This tray holds the burning tablet in a folding pocket stove and carries a door at each end. Datum: midway between the door axes; x lengthwise, y across, z up; mm.

1. Door axes: x ±33.5, z 0. Four rivets have 3.2 tails fast in this piece and shoulders against it at y ±36.8.
2. Door flanges start at y ±37. Their dimples, 4 across and 0.5 deep, must click at x ±43.5, z 0 (open, slanted, shut) and x ±6.5, z 0 (shut).
3. Stop the open door panels at x ±47, against 790 N mm each.
4. Stop the shut doors' hooks: upper faces z −4, from x ±41.5 outward, y ±30.5, and y ±36.5 from x ±45.8.
5. Seat one 33 x 23 x 13 tablet, with air from below; keep spares in.
6. The shut stove stands on this piece. Nothing below z −7.5.
7. 350 °C, outdoors; 200,000 a year, cheap.

Price and volume point to 0.5 mm galvanised DX51D, pressed in one stroke, then trimmed and pierced. Heat speaks against the zinc: the steel bears 350 °C, but the coat lasts only to about 200 °C in long use, so round the well it will flake and the steel will rust outdoors. Rust there spoils the looks long before the strength, but it misses need 7 all the same: order the same strip aluminised, whose coat bears 350 °C. The wall bumps would lock the piece in that tool, so side punches strike them last. They are 0.45 mm high; past the 0.2 mm gap they enter the dimples by 0.25 mm.

The floor's underside lies at z −4.7. Its ends step up 0.7 mm to meet the hooks at z −4. Two ears at each end, about 9 mm wide and joined to the walls, stop the open panel 3.5 to 4 mm below the axis, so they share about 210 N. Above them the wall ends lean back, clear of the turning panel.

A well 1.2 mm deep locates the tablet, and eight slots round it give 474 mm² for air. End lips, 5.7 mm above the floor, hold the spares. Four feet, 1.5 mm deep, reach below the well and carry the shut stove.

The model, in CadQuery:

```python
"""Tray. Origin: the middle of the floor's underside."""

import math

import cadquery as cq

LENGTH, WIDTH, HEIGHT = 95, 75, 55  # of the open stove, over its doors
T = 0.5  # sheet thickness
BLEND = T / 2  # at the top and the root of each emboss
SIDE_GAP = 0.2  # between door flange and tray wall
PIVOT_X, PIVOT_Z = 33.5, 15.5
TRAY_HOLE = 3.2
INDEX_R, LATCH_R = 10, 27  # from the pivot
BUMP = dict(d=3.1, h=0.45, slope=25)  # stands 0.25 deep in a dimple, and its cone presses on the dimple's rim
BUMPS = [side * x for side in (-1, 1) for x in (PIVOT_X + INDEX_R, PIVOT_X - LATCH_R)]
FLOOR_Z = 10.8  # underside above the ground, when the stove stands open on its doors
TRAY_L, TRAY_W = LENGTH - 2 * T, WIDTH - 2 * (T + SIDE_GAP)  # the tray's four ears stop the open panels
WALL_H, WALL_R = 8.4, 2
WALL_LEAN = 0.7  # above the ears, the ends lean back, clear of the turning panel
FORM_R = 3 * T  # outside radius at the walls and lips
SOFT_R = 4 * T  # blends of the steps, the well and the feet
RUN_OUT = 10  # by which the press tools' shape runs on past the rim
HOLE_Z = PIVOT_Z - FLOOR_Z  # pivot holes and bumps in the walls
SLOPE = 30  # sides of the well and the feet, from the level
WELL_L, WELL_W, WELL_R, WELL_H = 40.5, 30.5, 4, 1.2  # at the rim
STUD_D, STUD_H, STUD_PITCH = 6.5, 1.5, (66, 55)  # feet of the shut box, lower than the well
SLOT_W = 4.2
LONG_SLOT, LONG_PITCH = 17, (21, 37.4)
SHORT_SLOT, SHORT_PITCH = 13, (47.4, 17.2)
STEP_H, STEP_SLOPE = 0.7, 18  # raised ends: the hooks shut against their underside
STEP_X, STEP_W, STEP_R = 37.5, 65.5, 4  # the wide part, over the hook
EAR_X, EAR_R = 43, 1  # the narrow part, which runs into the wall
NOTCH_X, NOTCH_W, NOTCH_R = 41.2, 7, 0.8
LIP_X, LIP_W, LIP_H = 44.5, 41, 6.2
EDGE_R = 0.4  # corners of the lips and ears


def both_sides(half):
    """The corners mirrored about the first axis, and back through the corners themselves."""
    return [(u, -v, *radius) for u, v, *radius in half] + half[::-1]


def outline(*corners):
    """A sketch through corners (u, v), or (u, v, radius) where they are rounded."""
    points = [cq.Vector(*corner[:2]) for corner in corners]
    face = cq.Sketch().face(cq.Wire.makePolygon(points, close=True))
    for u, v, radius in (corner for corner in corners if len(corner) == 3):
        face = face.reset().vertices(cq.selectors.NearestToPointSelector((u, v, 0))).fillet(radius)
    return face.reset()


def emboss(piece, places, h, d, slope=45):
    """Raises a dimple at each place, and hollows it from behind."""
    foot = d / 2 + (h + T / 2) / math.tan(math.radians(slope))
    form = (
        cq.Workplane(origin=(0, 0, -T / 2))
        .circle(foot)
        .extrude(h + T / 2, taper=90 - slope)
        .faces(">Z")
        .edges()
        .fillet(BLEND)
    )
    for depth in (0, -T):
        spots = [place * cq.Location((0, 0, depth)) for place in places]
        centres = [cq.Vector(*spot.toTuple()[0]) for spot in spots]
        forms = cq.Workplane().newObject([form.val().moved(spot) for spot in spots])
        piece = piece.cut(forms) if depth else piece.union(forms)
        rims = piece.edges().filter(lambda e: any((e.Center() - c).Length < 0.01 for c in centres))
        piece = rims.fillet(BLEND)
    return piece


def tray_form():
    """The shape that the tray is pressed to, as a closed skin of the sheet's thickness."""
    step = (
        cq.Workplane()
        .placeSketch(outline(*both_sides([(STEP_X, STEP_W / 2, STEP_R), (EAR_X, STEP_W / 2, EAR_R),
                                          (EAR_X, WIDTH), (LENGTH, WIDTH)])))
        .extrude(STEP_H, taper=90 - STEP_SLOPE)
    )
    well = (
        cq.Workplane()
        .placeSketch(cq.Sketch().rect(WELL_L, WELL_W).vertices().fillet(WELL_R).reset())
        .extrude(-WELL_H, taper=90 - SLOPE)
    )
    feet = cq.Workplane().rarray(*STUD_PITCH, 2, 2).circle(STUD_D / 2).extrude(-STUD_H, taper=90 - SLOPE)
    form = (
        cq.Workplane()
        .box(TRAY_L + 2 * RUN_OUT, TRAY_W, WALL_H + RUN_OUT, centered=(True, True, False))
        .cut(step)
        .cut(step.rotate((0, 0, 0), (0, 0, 1), 180))
        .union(well)
        .union(feet)
    )
    # blends
    form = (
        form.edges()
        .filter(lambda e: e.BoundingBox().zlen < T)
        .filter(lambda e: abs(e.Center().x) < TRAY_L / 2 and abs(e.Center().y) < TRAY_W / 2 - T)
        .fillet(SOFT_R)
    )
    # walls
    form = form.faces("|Y").edges().filter(lambda e: -T < e.Center().z < STEP_H + T).fillet(FORM_R)
    # lips
    form = form.cut(
        cq.Workplane()
        .pushPoints([(-1.5 * LIP_X, 0), (1.5 * LIP_X, 0)])
        .box(LIP_X, LIP_W + NOTCH_W, HEIGHT)
    )
    form = (
        form.edges("|Y")
        .filter(lambda e: abs(abs(e.Center().x) - LIP_X) < 0.01 and e.Center().z < WALL_H)
        .fillet(FORM_R)
    )
    return form.solids().shell(-T, kind="intersection")


def pressed_tray():
    """The tray, trimmed and pierced, before its bumps are struck."""
    # walls' edges
    end = [(TRAY_L / 2, -2 * STUD_H), (TRAY_L / 2, STEP_H + T), (TRAY_L / 2 - WALL_LEAN, WALL_H, WALL_R)]
    walls = (
        cq.Workplane("XZ")
        .placeSketch(outline(*end, *[(-x, *rest) for x, *rest in end[::-1]]))
        .extrude(WIDTH / 2, both=True)
    )
    # notches and ears
    ear = LIP_W / 2 + NOTCH_W
    end = both_sides([(TRAY_L / 2, WIDTH / 2), (TRAY_L / 2, ear, EDGE_R), (NOTCH_X, ear, NOTCH_R),
                      (NOTCH_X, LIP_W / 2, NOTCH_R), (TRAY_L / 2, LIP_W / 2)])
    ears = (
        cq.Workplane()
        .placeSketch(outline(*end, *[(-x, -y, *r) for x, y, *r in end]))
        .extrude(WALL_H, both=True)
    )
    tray = tray_form().intersect(walls).intersect(ears)
    # lips' edges
    tray = tray.cut(
        cq.Workplane(origin=(0, 0, LIP_H))
        .box(TRAY_L, LIP_W + NOTCH_W, WALL_H, centered=(True, True, False))
    )
    tray = (
        tray.edges("|X")
        .edges(cq.selectors.BoxSelector((-LENGTH, -WIDTH, LIP_H - T), (LENGTH, WIDTH, LIP_H + T)))
        .fillet(EDGE_R)
    )
    # air slots
    long_slots = (
        cq.Workplane().rarray(*LONG_PITCH, 2, 2).slot2D(LONG_SLOT, SLOT_W).extrude(2 * T, both=True)
    )
    short_slots = (
        cq.Workplane().rarray(*SHORT_PITCH, 2, 2).slot2D(SHORT_SLOT, SLOT_W, 90).extrude(2 * T, both=True)
    )
    pivots = (
        cq.Workplane("XZ")
        .pushPoints([(-PIVOT_X, HOLE_Z), (PIVOT_X, HOLE_Z)])
        .circle(TRAY_HOLE / 2)
        .extrude(WIDTH, both=True)
    )
    return tray.cut(long_slots).cut(short_slots).cut(pivots)


places = [
    cq.Location(cq.Plane(origin=(x, s * TRAY_W / 2, HOLE_Z), xDir=(1, 0, 0), normal=(0, s, 0)))
    for x in BUMPS
    for s in (-1, 1)
]
result = emboss(pressed_tray(), places, **BUMP)
```
